This pulley sits on the motor of a laboratory shaker and drives a 100 mm datum diameter pulley through a Y-section V-belt (ISO 4184). The motor takes 45 W and gives 15 W at the shaft at 2,700 rpm; the driven shaft must reach 500 rpm without the motor exceeding that speed.

Positions are heights above the motor's face:

- shaft 6 mm in diameter, ending at 17.5 mm, with a flat 2.5 mm from its axis that begins at 2 mm;
- belt's middle plane at 13 mm;
- a fixed plate fills the first 3 mm, with a 28 mm hole round the shaft;
- screw heads stand on the plate, 28 mm from the axis.

It must come off the shaft for service with a hand key. Yearly need: 1,000.

From 2,700 rpm, a 5 to 1 ratio gives 540 rpm, so the datum diameter is 20 mm, the smallest usual for a Y belt. At that size the groove's included angle is 32°.

The belt pulls with only about 5 N: 15 W at 283 rad/s is 0.053 N m, on a 10 mm radius. Aluminium bar, turned, is enough. The groove's bottom lies at a radius of 6 mm and leaves 3 mm of wall round the 6 mm bore.

The body is 23.2 mm in diameter and 15.5 mm long. Its lower end dips into the plate's hole with 2.4 mm of room all round. That makes space below the groove for an M4 set screw, 6 mm above the motor's face. It bears on the shaft's flat and its key passes above the plate. End edges are chamfered 0.5 mm.

The part in OpenSCAD (millimetres):

```openscad
// Small pulley. z = 0 is the belt's middle plane, 13 mm above the motor's face.
// BELT_Z, SMALL_Z and SMALL_SET_Z are heights above the bench, where the motor's face lies at 71.

$fn = 96;

BELT_Z = 84;
SMALL_D = 20;
BELT_W = 5.3;
VEE_OVER = 1.6;
VEE_UNDER = 4;
PULLEY_W = 9;
HUB_D = 42;
SMALL_Z = 73;
SMALL_SET_Z = 77;
MOTOR_SHAFT = 6;

d = SMALL_D + 2 * VEE_OVER;
low = SMALL_Z - BELT_Z;
high = PULLEY_W / 2;
bore = MOTOR_SHAFT;
set_z = SMALL_SET_Z - BELT_Z;
set_d = 4;
datum = SMALL_D;
edge = 0.5;
eps = 0.01;

// Corners of a section Y trapezium about its datum radius; ISO 4183 gives 32 degrees up to 60 across, and 36 beyond.
function vee(radius, under, over) =
    let (slope = tan((radius <= 30 ? 32 : 36) / 2))
    [for (c = [[-under, -1], [over, -1], [over, 1], [-under, 1]])
        [radius + c[0], c[1] * (BELT_W / 2 + c[0] * slope)]];

// Half section from the bore to the rim, with chamfered edges.
module blank() {
    polygon([
        [bore / 2 + edge, low],
        [d / 2 - edge, low],
        [d / 2, low + edge],
        [d / 2, high - edge],
        [d / 2 - edge, high],
        [bore / 2 + edge, high],
        [bore / 2, high - edge],
        [bore / 2, low + edge]
    ]);
}

difference() {
    rotate_extrude()
        difference() {
            blank();
            polygon(vee(datum / 2, VEE_UNDER, VEE_OVER + eps));
        }

    // Set screw hole, through one side
    translate([0, 0, set_z])
        rotate([90, 0, 90])
            cylinder(d = set_d, h = HUB_D);
}
```
